A bottle cage is screwed to a bicycle's down tube, whose wall is too thin to hold a thread. This part provides the thread.

Datum: the outer crest of the tube, measured inwards.

- Tube: 28 mm outside, 2 mm wall, with a drilled hole of 8.2 mm.
- Screw: M5 x 8, from outside, through the cage's tab.
- The cage must rest on the part and not on the tube's paint.
- Room inside: the far wall is 26 mm from the datum.
- Load: a full bottle of about 1 kg, shaken on rough ground; the screw is removed and refitted many times.
- It is joined hot, then painted. Water can reach it.
- Two to a frame: 20,000 a year.

The tube's 2 mm wall would hold two and a half turns of M5. A boss 8 mm long under a 0.8 mm flange gives 8.8 mm of thread, or eleven turns, more than the screw can use.

I make it from C10C by cold heading, since 20,000 small round pieces with one flange are what a header does well. The steel is soft enough to form and brazes readily.

The shank is 8.0 in an 8.2 hole, so brass can flow in with 0.1 mm a side. The flange is 10 mm across. It stops the boss from dropping through during brazing and gives the cage a flat seat clear of the tube.

The hole runs right through, so the tap has somewhere to go and chips fall out. The boss ends 8 mm below the crest, far from the opposite wall.

The model, in CadQuery:

```python
"""Bottle boss. z = 0 is the tube's outer crest and z grows outwards, so the brief's depths are negative here."""

import cadquery as cq

BOSS_D = 8
BOSS_FLANGE = 0.8
BOSS_L = 8
EYE_THREAD = 5

shank = cq.Workplane("XY").circle(BOSS_D / 2).extrude(-BOSS_L)

result = (
    cq.Workplane("XY")
    .circle(5)
    .extrude(BOSS_FLANGE)
    .union(shank)
    .edges("<Z or >Z")
    .fillet(0.3)
    .faces(">Z")
    .workplane(origin=(0, 0, 0))
    .hole(EYE_THREAD)
)
```
